- Joins the front and back shells of a robot's body behind the left side seam at the waist, so that the two act as one tube.
- Datum: floor and the body's middle. Left is as seen from the front. The seam is a 1 mm gap on the cross plane through the middle.
- The flank stands about 190 out at 557 and at 890 high, and about 170 near 700, curved in both directions.
- Front shell 2.8 thick, back shell 3 thick, flush outside.
- The back shell is taken off for service, with M4 screws from outside at 650 and 830 high, 20 behind the seam. The front shell may show no screws.
- Another joining piece ends at 555 high, and the front shell ends at 900.
- 200 a year.

The piece must lie against two shells of different thickness on a double-curved flank. Bent metal can't follow that, and a mould isn't worth it for 200 a year, so I print it in PA12 powder.

It runs from 557 to 890, nearly the full height available, so the back shell's edge can't be pushed in between the screws. Only the stiffness of strip and shells keeps that edge from being pulled out, or the front shell's from being pushed in, over the 180 between them. A 3 mm lap reaches 20 forward and is bonded inside the front shell. A second reaches 32 back and lies under the rear one. Each is offset by its own shell's thickness, which keeps the outsides flush. A rib behind the seam joins both laps, which would otherwise be two pieces 1 mm apart.

At 650 and 830 there are bosses, 11 across, square to the skin. Their 5 mm holes take brass M4 inserts, since the back shell comes off again and again and threads cut in nylon would wear.

The model, in build123d:

```python
"""Left waist strip."""

import functools
import math
from build123d import *

WALL, SKIRT_WALL = 3, 2.8  # formed body shells; the front shell is drawn deepest
SEAM = 1  # between fixed shells
BOND = 0.1  # glue line
DECK_Z = 210  # top of the base, under the body's shells
BODY = [
    (190, 300, 300, 75, 0, 300, 0),
    (243, 283, 283, 70, 0, 283, 0),
    (312, 258, 258, 64, 0, 257, 0),
    (380, 236, 235, 58, 3, 232, 3),
    (450, 217, 213, 54, 7, 209, 8),
    (520, 198, 194, 50, 12, 187, 14),
    (590, 181, 178, 45, 18, 167, 20),
    (660, 169, 166, 42, 24, 151, 26),
    (730, 168, 160, 42, 28, 142, 32),
    (800, 174, 162, 42, 32, 139, 36),
    (860, 182, 170, 42, 36, 141, 40),
    (915, 194, 183, 42, 42, 145, 44),
    (955, 204, 204, 40, 54, 148, 46),
    (979, 209, 225, 34, 80, 149, 48),
    (1005, 212, 210, 30, 100, 150, 50),
    (1031, 214, 195, 30, 100, 150, 50),
    (1057, 215, 180, 30, 100, 149, 50),
    (1083, 215, 165, 29, 100, 147, 50),
    (1109, 213, 150, 27, 100, 143, 50),
    (1135, 207, 135, 22, 100, 137, 50),
    (1161, 198, 120, 14, 100, 129, 50),
    (1187, 187, 105, 9, 100, 118, 50),
    (1213, 176, 90, 9, 90, 103, 50),
    (1234, 167, 76, 11, 75, 86, 48),
    (1247, 156, 62, 16, 55, 69, 42),
    (1253, 128, 52, 22, 35, 56, 30),
    (1256, 88, 46, 20, 15, 47, 15),
    (1260, 56, 40, 14, 0, 40, 0),
    (1270, 36, 32, 9, 0, 32, 0),
    (1284, 25, 25, 6, 0, 25, 0),
]
SKIRT_Z = (DECK_Z + SEAM, 900)  # the front shell ends under the apron
LAP = 4  # the apron lies this far out from the skirt, and the back grows to meet it
BACK_GROWS = (SKIRT_Z[1], 1000)
INSERT = (5, 6)  # brass inserts M4
STRIPS = {"hem": ((222, 555), (280, 490)), "waist": ((557, 890), (650, 830)), "chest": ((985, 1055), (1015,)), "shoulder": ((1135, 1235), (1190,))}
STRIP_LAPS, STRIP_T, STRIP_SCREW_Y, STRIP_BOSS = (20, 32), 3, 20, (11, 9)


def fair(rows, t):
    """The row at t on the fair curve (a cubic B-spline) that the rows control; t counts rows from 0."""
    first, last = ([2 * a - b for a, b in zip(*pair)] for pair in (rows[:2], rows[:-3:-1]))
    i = min(max(int(t), 0), len(rows) - 2)
    f = t - i
    a, b, c, d = (1 - f) ** 3, 3 * f**3 - 6 * f * f + 4, 3 * (f + f * f - f**3) + 1, f**3
    return [(a * p + b * q + c * r + d * s) / 6 for p, q, r, s in zip(*[first, *rows, last][i : i + 4])]


def steps(start, end, count):
    return [start + (end - start) * k / count for k in range(count + 1)]


def root(rising, low, high):
    """Where a rising function passes zero."""
    for _ in range(26):
        middle = (low + high) / 2
        low, high = (middle, high) if rising(middle) < 0 else (low, middle)
    return low


def ease(value, start, end):
    f = min(max((value - start) / (end - start), 0), 1)
    return f**3 * (10 - 15 * f + 6 * f * f)


@functools.cache
def quarter(half, depth, lean, square):
    """Control points of a section between an ellipse and a flat face with leaning flanks."""
    k, face, turn = square / 100, half - lean, math.pi / 16
    swell = (1 - k) * 3 / (2 + math.cos(turn))
    boxy = [*[(face * f, 1) for f in (0, 0.3, 0.58, 0.8, 0.93, 1)], (face + 0.25 * lean, 0.85), (face + 0.8 * lean, 0.45), (half + 0.1 * lean, 0)]
    points = [(swell * half * math.sin(j * turn) + k * x, depth * (swell * math.cos(j * turn) + k * y)) for j, (x, y) in enumerate(boxy)]
    return [(-points[1][0], points[1][1]), *points, *[(x, -y) for x, y in points[-2::-1]]]


def across(half, depth, lean, square, u):
    """The point of that section at u: 0 in the middle of its face, 1 and -1 on the parting."""
    x, y = fair(quarter(half, depth, lean, square), 1 + 8 * abs(u))
    return math.copysign(x, u), y


def front_of(rows, t, u):
    z, half, depth, lean, square = fair(rows, t)[:5]
    x, y = across(half, depth, lean, square, u)
    return Vector(x, -y, z)


def back_of(rows, t, u):
    z, half, *_, depth, square = fair(rows, t)
    x, y = across(half, depth, half / 4, square, u)
    return Vector(-x, y, z)


def normal(skin, t, u):
    here = skin(t, u)
    return (skin(t, u + 1e-4) - here).cross(skin(t + 1e-4, u) - here).normalized()


def lifted(skin, t, u, by):
    return skin(t, u) + normal(skin, t, u) * by


def lofted(skins, levels, by=0, spans=32, reach=lambda t: 1):
    """The solid inside one or two skins, moved out or in along their normals."""
    wires = []
    for t in levels:
        ribs = [[lifted(skin, t, u, by) for u in steps(-reach(t), reach(t), spans)] for skin in skins]
        if t in (levels[0], levels[-1]):
            level = sum(p.Z for rib in ribs for p in rib) / len(ribs) / (spans + 1)
            ribs = [[Vector(p.X, p.Y, level) for p in rib] for rib in ribs]
        if len(ribs) == 2:
            ribs[1][0], ribs[1][-1] = ribs[0][-1], ribs[0][0]
        edges = [Edge.make_spline(rib, parameters=list(range(spans + 1))) for rib in ribs]
        wires.append(Wire(edges if len(edges) == 2 else [edges[0], Edge.make_line(ribs[0][-1], ribs[0][0])]))
    return Solid.make_loft(wires)


def skirt_skin(t, u):
    return front_of(BODY, t, u)


def back_skin(t, u):
    return lifted(functools.partial(back_of, BODY), t, u, LAP * ease(fair(BODY, t)[0], *BACK_GROWS))


@functools.cache
def skirt_solid(by=0):
    return lofted([skirt_skin], steps(0, 11.4, 23), by)


@functools.cache
def back_solid(by=0):
    return lofted([back_skin], [*steps(0, 12, 24), *steps(13, 21, 8), *steps(21.5, len(BODY) - 1, 15)], by)


DOWN = (Align.CENTER, Align.CENTER, Align.MAX)
FAR = 400


def facing(point, way, x=None):
    """A place whose z axis points that way."""
    return Plane(point, x, way).location if x else Plane(point, z_dir=way).location


def bores(places, d, depth):
    with Locations(*places):
        Cylinder(d / 2, depth, align=DOWN, mode=Mode.SUBTRACT)


def block(x, y, z, mode=Mode.ADD):
    """A box between three pairs of coordinates."""
    with Locations((sum(x) / 2, sum(y) / 2, sum(z) / 2)):
        Box(*(abs(b - a) for a, b in (x, y, z)), mode=mode)


def on_flanks(z):
    """The places on the back shell's right and left flank where a screw goes into a seam strip."""
    t = root(lambda t: back_skin(t, -1).Z - z, 0, len(BODY) - 1)
    u = root(lambda u: back_skin(t, u).Y - STRIP_SCREW_Y, -1, 0)
    return [facing(back_skin(t, side * u), normal(back_skin, t, side * u)) for side in (1, -1)]


STRIP_SEATS = {name: list(zip(*map(on_flanks, screws))) for name, (_, screws) in STRIPS.items()}  # right, left


def through_skin(seats, d, depth=WALL):
    bores([seat * Pos(0, 0, 1) for seat in seats], d, depth + 2)


def seam_strip(name, front, wall):
    """The right one. Bonded behind the edge of the shell in front, it laps under the back shell, which is screwed to it."""
    heights, seats, laps = STRIPS[name][0], STRIP_SEATS[name][0], []
    for solid, under, y in ((front, wall + BOND, (-STRIP_LAPS[0], -SEAM / 2)), (back_solid, WALL + BOND / 2, (SEAM / 2, STRIP_LAPS[1]))):
        with BuildPart() as lap:
            block((0, FAR), y, heights)
            add(solid(-under), mode=Mode.INTERSECT)
            add(solid(-under - STRIP_T), mode=Mode.SUBTRACT)
        laps.append(lap.part)
    with BuildPart() as strip:
        add(laps)
        extrude(Pos(-STRIP_T / 2, SEAM / 2) * laps[0].faces().sort_by(Axis.Y)[-1], STRIP_T, dir=(0, 1, 0), both=True)  # a rib behind the seam
        with Locations(*[seat * Pos(0, 0, -WALL - 1) for seat in seats]):
            Cylinder(STRIP_BOSS[0] / 2, STRIP_BOSS[1] - 1, align=DOWN)
        through_skin(seats, INSERT[0], WALL + STRIP_BOSS[1])
    return strip.part


@functools.cache
def make_right_waist_strip():
    return seam_strip("waist", skirt_solid, SKIRT_WALL)


result = mirror(make_right_waist_strip(), Plane.YZ)
```
